This tray holds the steering servo of a model warship over a well in the hull's bottom.
- Datum: the middle of the servo's case, with x along it.
- The case is 40 × 20 mm. Its lugs must bear 12 mm above the landing on which the tray stands, and take four 2.2 mm tapping screws, 9.5 mm long, at x = ±24, y = ±5. The lugs are 2.5 mm thick.
- Low on one end of the case a lead leaves through a strain relief 3 mm long and 4 mm wide. The servo is lowered in from above with it.
- The well is 80 mm long and 24 mm wide, centred on the case. The lead must come up out of it.
- The servo gives 0.9 N m at its peak, through a 9 mm arm.
- Damp; two a year.

At its peak the servo pushes with 0.9 / 0.009 = 100 N sideways, so the case should bear on wood as well as on its screws. I make the tray from 12 mm plywood, which also puts the lugs at their height without packing. The opening clears the case by only 0.2 mm a side. The shape is flat, so a laser cuts all of it.

A notch in one end of the opening, 4.6 mm wide and 3.1 mm deep, lets the strain relief pass as the servo goes down. It runs between the two screws at that end.

The tray is 40 mm wide, which gives it 8 mm to glue down on each side of the well. At 64 mm it is shorter than the well and leaves 8 mm open at each end for the lead. The pilot holes are 1.6 mm; the screws reach 7 mm into the wood.

The model, in build123d:

```python
"""Servo tray. Shorter than the well under it, so that the lead comes up past its end."""

from build123d import *

PORT, STARBOARD = 1, -1
SIDES = (PORT, STARBOARD)
SERVO = (40, 20, 38)
SERVO_HOLES = (48, 10)
SERVO_TRAY = (64, 40, 12)
RELIEF = (3, 4, 5)
RELIEF_PLAY = 0.3
SMALL_PILOT = 1.6


def grid(size, at=(0, 0)):
    return [(at[0] + i * size[0] / 2, at[1] + j * size[1] / 2) for i in SIDES for j in SIDES]


def board(face, thickness, *holes):
    """A flat piece, with (places, diameter) for each set of holes."""
    with BuildPart() as plate:
        extrude(face, thickness, dir=(0, 0, 1))
        for places, d in holes:
            with Locations([(x, y, thickness) for x, y in places]):
                Hole(d / 2)
    return plate.part


def servo_opening(play):
    """About the case's middle, with a notch toward +X for the lead's strain relief."""
    with BuildSketch() as face:
        Rectangle(SERVO[0] + 2 * play, SERVO[1] + 2 * play)
        Rectangle(SERVO[0] / 2 + RELIEF[0] + RELIEF_PLAY, RELIEF[1] + 2 * RELIEF_PLAY, align=(Align.MIN, Align.CENTER))
    return face.sketch


with BuildSketch() as face:
    RectangleRounded(*SERVO_TRAY[:2], 3)
    add(servo_opening(0.2), mode=Mode.SUBTRACT)

result = board(face.sketch, SERVO_TRAY[2], (grid(SERVO_HOLES), SMALL_PILOT))
```
